Two cables, 7 and 3 mm thick, cross above a running roller chain just before both leave through a rubber grommet in a vehicle's steel side plate, and they must never sag into the chain. Measured inward from the plate, the chain lies at 12 to 29 mm, and its top comes to within 7 mm of the level on which the cables' clip sits; the grommet's lip, 26 mm across and 2 mm thick, stands on the plate at about that same level. To one side, from 23 mm off the grommet's centreline, the slide of the chain's idler lies against the plate, 8 mm thick. The clip takes an M4 screw 11.5 mm to one side of the grommet's centreline and 32 mm from the plate; there is one such place on each side, 200 a year.

A small shelf between chain and cables settles it. It reaches 40 mm from the side plate, past the chain's far edge at 29 mm and far enough to hold the clip's screw with 6 mm of metal beyond.

Only 7 mm is free above the chain. A 4 mm plate leaves 3 mm of clearance and still has enough thickness for an M4 thread, so no nut hangs down toward the chain.

The grommet sits where the shelf meets the plate. A notch 28 mm wide and 8 mm deep clears its lip by 1 mm each side and gives the cables room to turn in. What remains is two 8 mm feet, which are welded to the plate; they carry only the weight of the cables. The welds run along the top and underside of the feet only: on their ends a bead would meet the grommet's lip or the idler's slide, each 1 mm away.

The shelf is laser cut from S235, its free corners rounded by 4 mm, and tapped before welding.

The model, in CadQuery:

```python
"""Trunk shelf. Carries a sensor trunk and an antenna's lead over the long lane chain. y = 0 is the side plate, and the notch clears the grommet."""

import cadquery as cq

SIDE_IN = 463
SHELF = (44, 40, 4)
SHELF_NOTCH = (28, 8)
SHELF_CLIP_Y = 431
CLIP_REACH = 11.5

SHELF_SCREW = (CLIP_REACH, SHELF_CLIP_Y - SIDE_IN)

notch = (
    cq.Workplane("XY")
    .box(SHELF_NOTCH[0], 2 * SHELF_NOTCH[1], SHELF[2], centered=(True, True, False))
    .edges("|Z")
    .fillet(3)
)

shelf = (
    cq.Workplane("XY", origin=(0, -SHELF[1], 0))
    .box(*SHELF, centered=(True, False, False))
    .edges("|Z and <Y")
    .fillet(4)
    .cut(notch)
    .copyWorkplane(cq.Workplane("XY"))
    .pushPoints([SHELF_SCREW])
    .circle(4 / 2)
    .cutBlind(SHELF[2])
)

result = shelf
```
